An upright steel column carries a robot arm and stands on the floor plate of a welded cabinet. The arm pulls it sideways. One brace on each side ties it to the cabinet's side wall.

Datum: the column's middle, at the top of the floor plate.
- The column is 150 mm square, so its side face lies at 75 mm. Its corners are rounded to 10 mm, so this face is flat only as far as 65 mm from the middle.
- The brace stands 66 to 71 mm ahead of the column's middle, flush with the front end of the side wall.
- The inner face of the side wall lies at 278 mm.
- A removable deck lies 279 mm above the floor plate; nothing may stand above that.
- The arm's moment on the column is 330 N m at most, to either side. Assume that one brace takes it all.
- Everything round it is mild steel and is welded and painted as one frame.

The cabinet is indoors and dry. 60 braces a year.

A flat plate standing in the plane of the pull is the stiffest tie for its mass. It is cut by laser from 5 mm S235, the same steel as its neighbours, so it welds without trouble.

The plate fills the 203 mm between column and side wall and runs up the column for the full 279 mm. At that root its section modulus is 5 x 279² / 6 = 64,900 mm³, so 330 N m gives 5 MPa. Strength is no issue; the height is there for stiffness and a long weld.

The plate meets the column where its corner begins to round, so the joint gapes from almost nothing at the plate's rear face to 2 mm at its front face. The rear fillet lies on the flat and is enough alone: with a throat of 3 mm it has 3 x 279² / 6 = 38,900 mm³, which gives 8.5 MPa. The front fillet has to fill the gap.

Further out the moment is handed to the floor, so the plate can shrink. Its outer edge is 40 mm high at the side wall. From there a straight slope rises to a top 30 mm wide beside the column. The slope takes away 37% of the full rectangle, about 0.8 kg a piece. With no holes and no bends the piece can be turned over, so one cutting serves both sides.

CAD program (CadQuery, mm):

```python
"""Gusset, drawn lying flat: x runs out from the column's middle, y is up, z is the thickness. The floor plate's top lies at y = 306."""

import cadquery as cq

BASE_H = 300
PANEL_T = 2
PANEL_Y = 283
DECK_Z = 588
DECK_T = 3
FLOOR_T = 6
FRAME_T = 3
FLOOR_Z, FRAME_TOP, FRAME_Y = BASE_H + FLOOR_T, DECK_Z - DECK_T, PANEL_Y - PANEL_T - FRAME_T
GUSSET_T = 5
COLUMN = 150

outline = [
    (COLUMN / 2, FLOOR_Z),
    (FRAME_Y, FLOOR_Z),
    (FRAME_Y, FLOOR_Z + 40),
    (COLUMN / 2 + 30, FRAME_TOP),
    (COLUMN / 2, FRAME_TOP),
]

result = cq.Workplane("XY").polyline(outline).close().extrude(GUSSET_T)
```
